On the underside of a floor robot, this cover closes the space of the right wheel motor and holds up the pivot of the wheel's swinging arm. Positions are from the robot's centre on the floor: x right, y forward, z up. The chassis has a rebate for it between z 10, flush with the underside, and z 12. The rebate runs from x 47.5 to 127.2 and y 9.5 to 61, and on to y 71.8 beyond x 114.8; the corner beyond x 103.8 and behind y 42 stays open for the arm. Over (54, 16) and (121, 65.6) the chassis has screw bosses with 2.3 mm pilot holes, which start at z 14.6 in recesses 9.5 mm wide. Beyond 136 mm from the point (0, -4) its underside slopes up, by 11 mm in 16. The pivot axis lies along x at y 43.8, z 30. A sleeve of 28.8 mm turns there from x 97.2 to 104.2, and a stub of 8 mm from x 123.9 to 127.2. The chassis holds their upper halves. The arm presses down with up to 30 N when the robot reverses against an obstacle, and more in bumps. Make 60,000 a year; service needs access to the motor.

Splitting the pivot's bearings between chassis and cover lets the whole wheel unit go in from below, and the same cover then traps it.

The cover is a flat ABS plate, 2 mm thick, flush with the underside except at its forward ear. Two saddles stand on it. The one for the sleeve is 2.3 mm wide at its foot and bored to 29.04 mm; the one for the stub is as wide there, thins to 2 mm at its bore, rises to z 27.5 and is bored to 8.24. Both leave 0.24 mm of play. Even if the stub's short saddle took all 30 N, it would see only 30 / (2.0 × 4.4) = 3.4 MPa.

Three 2.9 mm tapping screws hold it: two at opposite corners, (54, 16), and (121, 65.6) in the forward ear near the stub, and a third at (92, 18), behind the sleeve's saddle. The chassis has no boss over the third yet. Its designer is asked for one like the other two, with a recess 9.5 mm wide up to z 14.6 and a 2.3 mm pilot hole from there to z 23; without the recess the cover doesn't close. Their heads sink into cups; only the front one stands 0.3 mm out of the bevel round it, still above the underside. The front outer corner is bevelled slightly, but the chassis slopes up more steeply there. The ear's edge therefore stands up to 5.7 mm below it, and a plain plate would leave a gap of up to 4.5 mm there that can catch a carpet's fringe. A rim on the ear's upper side, up to 4.1 mm high, follows the chassis's slope and closes the gap to 0.3 mm. It is solid, which makes the ear's edge up to 5.3 mm thick on a 2 mm plate; it cools last there and may sink or warp, so the first mouldings must be checked for that. The step itself stays, because the screw's head needs the ear's depth.

Everything draws straight up, so the mould needs no slides. The price of a flat plate is stiffness, and on the two corner screws alone it would have too little. Take it as a strip 45 mm wide (I = 30 mm⁴, E = 2200 MPa) on these two, 83 mm apart, with the 30 N on the sleeve's saddle, 55 and 28 mm from them: it would sag 30 × 55² × 28² / (3 × 2200 × 30 × 83) = 4.3 mm, and the pivot with it. Hence the third screw, and a rib 2 mm wide and 7 mm high between y 56 and 58, from x 61 to 124, which ties the saddle to the ear. Halfway along the 56 mm between the third screw and the front one, the same strip sags 30 × 28⁴ / (3 × 2200 × 30 × 56) = 1.7 mm. The sleeve's saddle and the rib take off part of that; what is left must be measured under 30 N. Between its screws it will still flex in hard bumps, which must be tested.

CAD program (FreeCAD, mm):

```python
"""Right motor cover. It closes the motor's tunnel and carries the lower halves of the arm's bearings."""

import math
import FreeCAD as App
import Part
from FreeCAD import Vector


def centre_distance(a, b):
    return a[0] * (a[1] + b[1]) / 2


WALL = 2
DRAFT, FINE = 1, 0.6  # degrees; the fine one on tall walls
BIG = dict(head=5.5, clear=3.3)
Z_UNDER = 10
Z_FLOOR = 12
NOSE = (0, -4)  # centre of the chassis's round front
NOSE_FLAT, NOSE_WALL, Z_NOSE_BEVEL = 136, 152, 21  # the chassis slopes up from Z_UNDER at the first radius to z 21 at the second
PLAY = 0.3  # between the ear's rim and that slope
WHEEL_D = 67
WHEEL_Y, WHEEL_Z, PIVOT_Z = -6, WHEEL_D / 2, 30
# gears: module, teeth
WHEEL_PINION, FIRST_WHEEL = (0.5, 12), (0.5, 48)
FIRST_PINION, SECOND_WHEEL = (0.6, 11), (0.6, 44)
SECOND_PINION, OUTPUT_WHEEL = (0.8, 10), (0.8, 36)
FIRST_AT = centre_distance(WHEEL_PINION, FIRST_WHEEL)
SECOND_AT = FIRST_AT + centre_distance(FIRST_PINION, SECOND_WHEEL)
ARM_L = SECOND_AT + centre_distance(SECOND_PINION, OUTPUT_WHEEL)
ARM_RISE = math.degrees(math.asin((WHEEL_Z - PIVOT_Z) / ARM_L))
PIVOT_Y = WHEEL_Y + ARM_L * math.cos(math.radians(ARM_RISE))
SLEEVE_D = 28.8
STUB_D = 8
ARM_WELL = (103.4, 124.5, -25.4, 59.6)
COVER_X, COVER_Y, COVER_NOTCH, COVER_CREASE = (48, 126.7), (10, 60.6), 42.5, 133
COVER_SCREWS, CUP_D, Z_CUP = ((54, 16), (121, 65.6), (92, 18)), 9, 14.6  # the second is the ear's, the third stands near the sleeve's saddle
BAY_X = 101.4


def rect(x0, x1, y0, y1, z, corner=0):
    """A rectangular wire at height z; corner rounds the two corners at y1."""
    if not corner:
        return Part.makePolygon([Vector(x0, y0, z), Vector(x1, y0, z), Vector(x1, y1, z), Vector(x0, y1, z), Vector(x0, y0, z)])
    r = corner
    k = r * (1 - math.sqrt(0.5))
    right, top_right = Vector(x1, y1 - r, z), Vector(x1 - r, y1, z)
    top_left, left = Vector(x0 + r, y1, z), Vector(x0, y1 - r, z)
    return Part.Wire([
        Part.LineSegment(Vector(x0, y0, z), Vector(x1, y0, z)).toShape(),
        Part.LineSegment(Vector(x1, y0, z), right).toShape(),
        Part.Arc(right, Vector(x1 - k, y1 - k, z), top_right).toShape(),
        Part.LineSegment(top_right, top_left).toShape(),
        Part.Arc(top_left, Vector(x0 + k, y1 - k, z), left).toShape(),
        Part.LineSegment(left, Vector(x0, y0, z)).toShape(),
    ])


def drafted(x0, x1, y0, y1, z0, z1, angle=DRAFT, corner=0):
    """A rectangle raised from z0 to z1; it narrows on the way by the draft angle."""
    by = (z1 - z0) * math.tan(math.radians(angle))
    top = rect(x0 + by, x1 - by, y0 + by, y1 - by, z1, corner - by if corner else 0)
    return Part.makeLoft([rect(x0, x1, y0, y1, z0, corner), top], True, True)


def drafted_discs(d, centres, z0, z1, angle=DRAFT):
    by = (z1 - z0) * math.tan(math.radians(angle))
    return [Part.makeCone(d / 2, d / 2 - by, z1 - z0, Vector(x, y, z0)) for x, y in centres]


def holes(d, centres, z0, z1):
    return [Part.makeCylinder(d / 2, z1 - z0, Vector(x, y, z0)) for x, y in centres]


def spun(points, at=(0, 0)):
    """A section in radius and z, turned about an upright axis."""
    section = [Vector(at[0] + r, at[1], z) for r, z in points]
    face = Part.Face(Part.makePolygon(section + section[:1]))
    return face.revolve(Vector(at[0], at[1], 0), Vector(0, 0, 1), 360)


(x0, x1), (y0, y1), (ear_x, ear_y) = COVER_X, COVER_Y, COVER_SCREWS[1]
ear = x1 - ear_x
ear_plan = (ear_x - ear, x1, COVER_NOTCH, ear_y + ear)

# the plate, with its notch and its ear
cover = Part.makeBox(ARM_WELL[0] - x0, y1 - y0, Z_FLOOR - Z_UNDER, Vector(x0, y0, Z_UNDER))
cover = cover.multiFuse([
    Part.makeBox(ear_x - x0, y1 - COVER_NOTCH, Z_FLOOR - Z_UNDER, Vector(x0, COVER_NOTCH, Z_UNDER)),
    Part.Face(rect(*ear_plan, Z_UNDER, ear - 0.4)).extrude(Vector(0, 0, Z_FLOOR - Z_UNDER)),
]).removeSplitter()

# the ear's rim, which closes the gap under the chassis's slope
under_slope = ((NOSE_FLAT, Z_UNDER - PLAY), (NOSE_WALL, Z_UNDER - PLAY), (NOSE_WALL, Z_NOSE_BEVEL - PLAY))
rim = drafted(*ear_plan, Z_FLOOR, Z_NOSE_BEVEL, DRAFT, ear - 0.4).common(spun(under_slope, NOSE))
cover = cover.fuse(rim).removeSplitter()

# cups that sink a screw's head into the cover
cover = cover.multiFuse(drafted_discs(CUP_D, COVER_SCREWS, Z_FLOOR - 1, Z_CUP)).removeSplitter()
for pocket in drafted_discs(BIG["head"] + 0.8, COVER_SCREWS, Z_UNDER, Z_CUP - WALL):
    cover = cover.cut(pocket)
for hole in holes(BIG["clear"], COVER_SCREWS, 0, 20):
    cover = cover.cut(hole)

# a slight bevel across its front outer corner
cover = cover.cut(spun(((COVER_CREASE, Z_UNDER), (NOSE_WALL, Z_UNDER), (NOSE_WALL, Z_UNDER + 1.2)), NOSE))

# the sleeve's saddle
cover = cover.fuse(drafted(BAY_X - 0.4, ARM_WELL[0] - 0.1, PIVOT_Y - SLEEVE_D / 2, PIVOT_Y + SLEEVE_D / 2, Z_FLOOR, 22))
cover = cover.cut(Part.makeCylinder((SLEEVE_D + 0.24) / 2, 8, Vector(98, PIVOT_Y, PIVOT_Z), Vector(1, 0, 0)))

# the stub's saddle
cover = cover.fuse(drafted(ARM_WELL[1] - 0.1, COVER_X[1], COVER_NOTCH, PIVOT_Y + STUB_D / 2, Z_FLOOR, 27.5, FINE))
cover = cover.cut(Part.makeCylinder((STUB_D + 0.24) / 2, 8, Vector(122, PIVOT_Y, PIVOT_Z), Vector(1, 0, 0)))

cover = cover.fuse(drafted(61, 124, 56, 58, Z_FLOOR, 19))  # a stiffening rib, which ties the sleeve's saddle to the ear

result = cover.removeSplitter()
Part.show(result)
```
